This is the fixed part of a tiny outrunner motor for a drone, 20,000 a year, bolted to an arm by four M2 screws on a 9 mm circle that come up 2 mm past the mounting face. From that face, it carries a bought stator (bore 5.2 mm, yoke 6.2 mm across, 5 mm high) whose underside sits at 3.2 mm, and two ball bearings of 1.5 x 4 x 2 mm, one from 0 to 2 mm and the other from 6.4 to 8.4 mm. The rotor's rim turns 2.7 mm above the face, three motor leads in a sleeve 1.7 mm high must get out underneath, and thrust is 2.1 N.

Everything hangs on one axis, so I make the base in one piece from 6061-T6: tube and bearing seats turned, then feet milled and tapped.

The tube is 5.16 mm outside, which leaves 0.04 mm on the diameter for glue in the stator. A 5.8 mm shoulder sets the stator's height. The bearing seats are 3.99 mm, for a light press, with a small lead-in. Between them the bore narrows to 3.2 mm, and the steps keep the bearings apart.

The feet form a cross through the four screw holes. The leads leave between two of its arms, which a round flange would block. They are 2 mm high, so the screws use the full thread and the rotor's rim still clears them by 0.7 mm. Fillets of 1.5 mm in the inner corners suit the milling cutter.

The part in CadQuery (millimetres):

```python
"""Motor base. Four tapped feet, and a tube that carries the stator outside and a bearing in each end."""

import cadquery as cq

M2 = 2
MOTOR_PCD = 9
FOOT_D = 3.4
FOOT_H = 2
FOOT_R = 1.5
TUBE_D = 5.2
TUBE_BORE = 3.2
TUBE_TOP = 8.4
TUBE_CHAMFER = 0.3
SHOULDER_D = 5.8
STATOR_Z = 3.2
BEARING_D = 4
BEARING_W = 2
LEAD_IN = 0.1
BEARING_PRESS = 0.01
GLUE = 0.04

feet = (
    cq.Workplane("XY")
    .slot2D(MOTOR_PCD + FOOT_D, FOOT_D, 45)
    .extrude(FOOT_H)
    .union(cq.Workplane("XY").slot2D(MOTOR_PCD + FOOT_D, FOOT_D, 135).extrude(FOOT_H))
    .edges("|Z")
    .filter(lambda corner: corner.Center().Length < MOTOR_PCD / 2)
    .fillet(FOOT_R)
)
shoulder = cq.Workplane("XY").circle(SHOULDER_D / 2).extrude(STATOR_Z)
tube = (
    cq.Workplane("XY")
    .circle((TUBE_D - GLUE) / 2)
    .extrude(TUBE_TOP)
    .faces(">Z")
    .edges()
    .chamfer(TUBE_CHAMFER)
)

base = (
    feet.union(shoulder)
    .union(tube)
    .faces(">Z")
    .workplane(origin=(0, 0, 0))
    .cboreHole(TUBE_BORE, BEARING_D - BEARING_PRESS, BEARING_W, TUBE_TOP / 2)
    .faces("<Z")
    .workplane(origin=(0, 0, 0))
    .cboreHole(TUBE_BORE, BEARING_D - BEARING_PRESS, BEARING_W, TUBE_TOP / 2)
    .polarArray(MOTOR_PCD / 2, 45, 360, 4)
    .hole(M2)
)

# the mouths of the two bearing seats
mouth_r = BEARING_D / 2 + LEAD_IN
result = (
    base.faces("<Z or >Z")
    .edges(
        cq.selectors.BoxSelector(
            (-mouth_r, -mouth_r, -1), (mouth_r, mouth_r, TUBE_TOP + 1), boundingbox=True
        )
    )
    .chamfer(LEAD_IN + BEARING_PRESS / 2)
)
```
